Nine short whiskers stand in a soft pad on a robot's snout, and this holder keeps the pad in front of its sensor board. The datum is the centre of the board's front face. The board is 44 mm square, and M2.5 screws pass through it at (±18, ±18) into a printed frame whose holes scatter by some tenths. The pad is 29 mm square and 4 mm thick, with a raised middle 24.7 mm square and 1.5 high. Its back must lie 2.5 mm from the board, to clear the chips. The whiskers fill a grid of 9 mm pitch and need a free front. The snout normally presses with 0.5 N, but the neck can push it up or down against an obstacle with 40 N. One is made a year, for indoor use.

The pad is too soft to be screwed, so it is bonded into the holder by its rim. A pocket 29.2 mm square takes the pad from behind, and a front lip 1.5 mm thick, round a 25 mm window, stops it. The pad's raised middle fills the window flush. A total depth of 8 mm sets the 2.5 mm gap at the board: 8 - 1.5 - 4.

It is printed in ABS on its front, so the pocket opens upward. The screw holes are 2.9 mm and the head rooms 5.5, which takes up the scatter of two prints. The heads sink 2.6 mm, level with the front, where nothing can catch.

The body is 45 mm square. Behind the front chamfer, round lobes of 11 mm at the corners keep 2.75 mm of wall round the head rooms, where the straight sides alone would leave 1.75. The 40 N acts across the front, so each of the four screws has to hold about 10 N by its grip. The front edge is chamfered 1.2 mm.

CAD program (CadQuery, mm):

```python
"""Nose holder. z points forward, from the face that lies on the nose board."""

import cadquery as cq

PRINT_BOND = 0.2
HOLDER_T = 8
HOLDER_W = 45
NOSE_SCREW = 18
HOLDER_LOBE = 11
NOSE_CLEAR, NOSE_HEAD_ROOM = 2.9, 5.5  # ISO 273 medium and DIN 974 for M2.5: they take up the scatter of the printed frame and holder
PAD_W = 29
PAD_LIP = 1.5
NOSE_SEAT = 2.6
STAND = (True, True, False)


def rounded_block(width, height, radius):
    return cq.Workplane("XY").box(width, width, height, centered=STAND).edges("|Z").fillet(radius)


lobes = (
    cq.Workplane("XY")
    .rarray(2 * NOSE_SCREW, 2 * NOSE_SCREW, 2, 2)
    .circle(HOLDER_LOBE / 2)
    .extrude(HOLDER_T)
)

holder = (
    rounded_block(HOLDER_W, HOLDER_T, 6)
    .union(lobes)
    .faces(">Z")
    .edges()
    .chamfer(1.2)
)
for width, depth in ((PAD_W + PRINT_BOND, HOLDER_T - PAD_LIP), (PAD_W - 4, HOLDER_T)):
    holder = holder.cut(rounded_block(width, depth, 3))

holder = (
    holder.faces(">Z")
    .workplane(origin=(0, 0, HOLDER_T))
    .rarray(2 * NOSE_SCREW, 2 * NOSE_SCREW, 2, 2)
    .cboreHole(NOSE_CLEAR, NOSE_HEAD_ROOM, NOSE_SEAT)
)

result = holder
```
